- Raises a servo motor's power connector above the frame and houses the spare length of its leads.
- Heights count from the frame's flat seat, which is 38 mm wide and 39 mm long.
- Frame: a 34 mm square gasket lies in a 35 mm square recess in the seat. Four M3 threads on a 24.6 mm square.
- Connector on top: 32.5 mm square plate, rear body 22 mm across, solder cups reaching 11 mm below the plate. It has the same hole pattern, and a round gasket of 30 mm, 1 mm thick.
- Four leads, up to 1.8 mm thick, lie coiled inside in loops up to 26 mm across. They are soldered before the connector is lowered.
- The top may stand up to 40 mm above the seat.
- Coolant mist, IP54; the pedestal must earth the connector.
- Yearly need: 3,000.

The height follows from the wires. At 29 mm, solder cups that hang 11 mm down leave 18 mm above the seat for the coiled leads. The inside is a square of about 29 mm, cut back only by four round-nosed posts for the screws. A circle of about 27 mm stays free between the posts, enough for the loops.

Die-cast A380 gives these walls and posts in one piece, drawn from below. The outside tapers by 1 degree from 34.5 mm, and its top is still about 33.5 mm wide under the 32.5 mm plate.

The foot spreads to 38 mm, so a rim of metal lands outside the gasket's recess. Both ends are milled. The roof is 3.5 mm thick, with a 26.5 mm opening and a recess 0.8 mm deep for the upper gasket. The 3.4 mm holes run right through, so the connector's own four screws clamp connector and pedestal to the frame.

CAD program (CadQuery, mm):

```python
"""Pedestal."""

import math
import cadquery as cq

CLEAR = {2: 2.4, 3: 3.4, 4: 4.5}  # ISO 273 medium
DRAFT = 1  # degrees, outside faces above the foot; the room inside has 1.5 times as much
CORE_DRAFT = 2  # degrees, the foot's outside; the roof's opening has twice as much
GASKET_GAP = 0.8
DIE_STOCK = 0.5
SHELL_HOLES = 24.6
SHELL_WAY_D = 26.5
SHELL_RECESS_D = 30.4
PEDESTAL_W = 34.5
PEDESTAL_H = 29
PEDESTAL_WALL = 2.5
PEDESTAL_R = 4
FOOT_W = 38
FOOT_T = 3
FOOT_R = 5
ROOF_T = 3.5
POST_R = 3.7


def square_of(spacing):
    return [(sx * spacing / 2, sy * spacing / 2) for sx, sy in ((1, 1), (-1, 1), (-1, -1), (1, -1))]


def rounded_square(width, radius):
    return cq.Sketch().rect(width, width).vertices().fillet(radius)


def lead_way(width, holes):
    """The room inside the pedestal: a square less the posts for its four screws."""
    h = width / 2
    a = holes / 2 - POST_R
    points = [
        (h, -a), (h, a), (a, a), (a, h), (-a, h), (-a, a),
        (-h, a), (-h, -a), (-a, -a), (-a, -h), (a, -h), (a, -a), (h, -a),
    ]
    return (
        cq.Sketch()
        .polygon(points)
        .vertices(">X or <X or >Y or <Y")
        .fillet(1)
        .reset()
        .vertices(cq.selectors.BoxSelector((-a - 1, -a - 1, -1), (a + 1, a + 1, 1)))
        .fillet(POST_R)
    )


def drafted(sketch, height, taper):
    """A drafted block from the underside of the die stock; extrude's length runs along the slope."""
    return (
        cq.Workplane("XY", origin=(0, 0, -DIE_STOCK))
        .placeSketch(sketch)
        .extrude(height / math.cos(math.radians(taper)), taper=taper)
    )


def pedestal_casting():
    body = drafted(rounded_square(PEDESTAL_W, PEDESTAL_R), PEDESTAL_H + 2 * DIE_STOCK, DRAFT)
    foot = drafted(rounded_square(FOOT_W, FOOT_R), FOOT_T + DIE_STOCK, CORE_DRAFT)
    # the corner between the walls and the top of the foot
    reach = FOOT_W / 2 - 1
    corner = cq.selectors.BoxSelector(
        (-reach, -reach, FOOT_T - 0.5), (reach, reach, FOOT_T + 0.5), boundingbox=True
    )
    casting = body.union(foot).edges(corner).fillet(1)

    way = drafted(
        lead_way(PEDESTAL_W - 2 * PEDESTAL_WALL, SHELL_HOLES),
        PEDESTAL_H - ROOF_T + DIE_STOCK,
        1.5 * DRAFT,
    )
    # the roof's opening runs a little into the room below
    depth = ROOF_T + 2 * DIE_STOCK
    opening = cq.Solid.makeCone(
        SHELL_WAY_D / 2,
        SHELL_WAY_D / 2 - depth * math.tan(math.radians(2 * CORE_DRAFT)),
        depth,
        pnt=cq.Vector(0, 0, PEDESTAL_H + DIE_STOCK),
        dir=cq.Vector(0, 0, -1),
    )
    return casting.cut(way).cut(cq.Workplane(obj=opening))


# both ends are machined to length
length = cq.Workplane("XY").rect(2 * FOOT_W, 2 * FOOT_W).extrude(PEDESTAL_H)
recess = (
    cq.Workplane("XY", origin=(0, 0, PEDESTAL_H))
    .circle(SHELL_RECESS_D / 2)
    .extrude(-GASKET_GAP)
)
screws = (
    cq.Workplane("XY", origin=(0, 0, -1))
    .pushPoints(square_of(SHELL_HOLES))
    .circle(CLEAR[3] / 2)
    .extrude(PEDESTAL_H + 2)
)
pedestal = pedestal_casting().intersect(length).cut(recess).cut(screws)

result = pedestal
```
